A bullet camera, 14 mm across and 35 long, must look up along the side plate of a power line robot at the wire above, and this part holds it there through landings, rain and frost. From the plate's outer face, centre line and lower edge, the camera's axis lies 122 mm behind the centre line and 11 out, parallel to the plate, with its front at 126 up; the plate ends 140 behind the centre line and 134 up. Its 2 mm lead leaves from the lower end and must pass, protected, into a battery case whose wall stands 66 behind the centre line, at 68 up. The yearly need is 200.

The camera needs a close bore and a stiff foot, and both come easily from a milled 6061 block, anodised against the weather. The body is 80 mm long with a rounded back 22 mm high, which leaves 4 mm of metal over the 14 mm bore.

The bore is 35 mm deep from the upper end, so the camera goes in from the front and ends flush with the block. It is bonded in all round, since the plain bore alone would let it slide out, and the glue keeps rain from running down to the lead. An 8 mm hole carries on from there to a pocket milled from below, where the lead turns. From the pocket a groove 7 mm wide and 3.4 high runs under the foot to the battery case, so the lead is never in the open.

The foot is 5 mm thick, reaches to 0.2 mm from the case, and takes two M3 screws 62 mm apart. They stand on the side toward the case, clear of the bore.

The model, in build123d:

```python
"""Camera pod. x runs forward from the plate's centre line, y up from its lower edge and z out from its inner face, which lies 8 below the outer one."""

import math
from build123d import *

CLEAR = {2: 2.4, 2.5: 2.9, 3: 3.4, 4: 4.5, 5: 5.5, 6: 6.6, 8: 8.4}  # ISO 273
LEAD = 0.4  # lead-in of seats and shaft ends
PLATE_T = 8
CASE_HALF = 66
POD_U, POD_W, POD_R, POD_LOW, POD_HIGH, POD_FOOT = -122, 19, 11, 46, 126, 5
POD_SCREWS = [(-88, 54), (-88, 116)]
POD_WAY_V = 68
CAMERA = (14, 34)  # diameter, and length without the 1 mm rim at its front


def up(z):
    return Plane.XY.offset(z)


def Outline(points, mode=Mode.ADD):
    """A closed outline in the open sketch. A third number rounds that corner; if negative, it chamfers it."""
    corners = []
    for k, p in enumerate(points):
        here, size = Vector(*p[:2]), p[2] if len(p) > 2 else 0
        back, on = ((Vector(*points[i % len(points)][:2]) - here).normalized() for i in (k - 1, k + 1))
        half = math.radians(back.get_angle(on)) / 2
        reach = size / math.tan(half) if size > 0 else -size
        crown = here + (back + on).normalized() * (size / math.sin(half) - size) if size > 0 else None
        corners.append((here + back * reach, crown, here + on * reach))
    edges = []
    for (a, crown, b), after in zip(corners, corners[1:] + corners[:1]):
        if crown:
            edges.append(Edge.make_three_point_arc(a, crown, b))
        edges += [Edge.make_line(p, q) for p, q in [(a, b)] * (not crown) + [(b, after[0])] if (p - q).length > 1e-6]
    face = Face(Wire(edges))
    add(face if face.normal_at().Z > 0 else -face, mode=mode)


def Holes(plane, spots, *steps, lead=0):
    """Stepped holes below the plane; each step is a diameter and the depth at which it ends."""
    points, top = [(0, 0), (steps[0][0] / 2 + lead, 0)], lead
    for d, depth in steps:
        points += [(d / 2, top), (d / 2, depth)]
        top = depth
    section = Face(Wire.make_polygon([(r, 0, -z) for r, z in dict.fromkeys([*points, (0, top)])]))
    with Locations(plane), Locations(*spots):
        add(Solid.revolve(section, 360, Axis.Z), mode=Mode.SUBTRACT)


def Block(xs, ys, zs, mode=Mode.ADD):
    with Locations(tuple(sum(span) / 2 for span in (xs, ys, zs))):
        Box(*(abs(b - a) for a, b in (xs, ys, zs)), mode=mode)


with BuildPart() as pod:
    with BuildSketch(Plane.XZ.offset(-POD_LOW)):
        crown = POD_W + POD_R
        Outline([(POD_U - POD_R, PLATE_T), (-CASE_HALF - 0.2, PLATE_T), (-CASE_HALF - 0.2, PLATE_T + POD_FOOT), (POD_U + POD_R + 3, PLATE_T + POD_FOOT, 8),
                 (POD_U + POD_R - 2, crown, 9), (POD_U - POD_R, crown, POD_R)])
    extrude(amount=POD_LOW - POD_HIGH)
    Holes(Plane((0, POD_HIGH, 0), (1, 0, 0), (0, 1, 0)), [(POD_U, -POD_W)], (CAMERA[0], CAMERA[1] + 1), (8, CAMERA[1] + 8), lead=LEAD)
    with BuildSketch(up(PLATE_T)), Locations((POD_U + 1, POD_WAY_V + 9)):  # the lead's way
        RectangleRounded(14, 26, 3.5)
    extrude(amount=POD_W + 3 - PLATE_T, mode=Mode.SUBTRACT)
    Block((POD_U, -CASE_HALF), (POD_WAY_V - 3.5, POD_WAY_V + 3.5), (0, PLATE_T + 3.4), Mode.SUBTRACT)
    Holes(up(PLATE_T + POD_FOOT), POD_SCREWS, (CLEAR[3], POD_FOOT))

result = pod.part
```
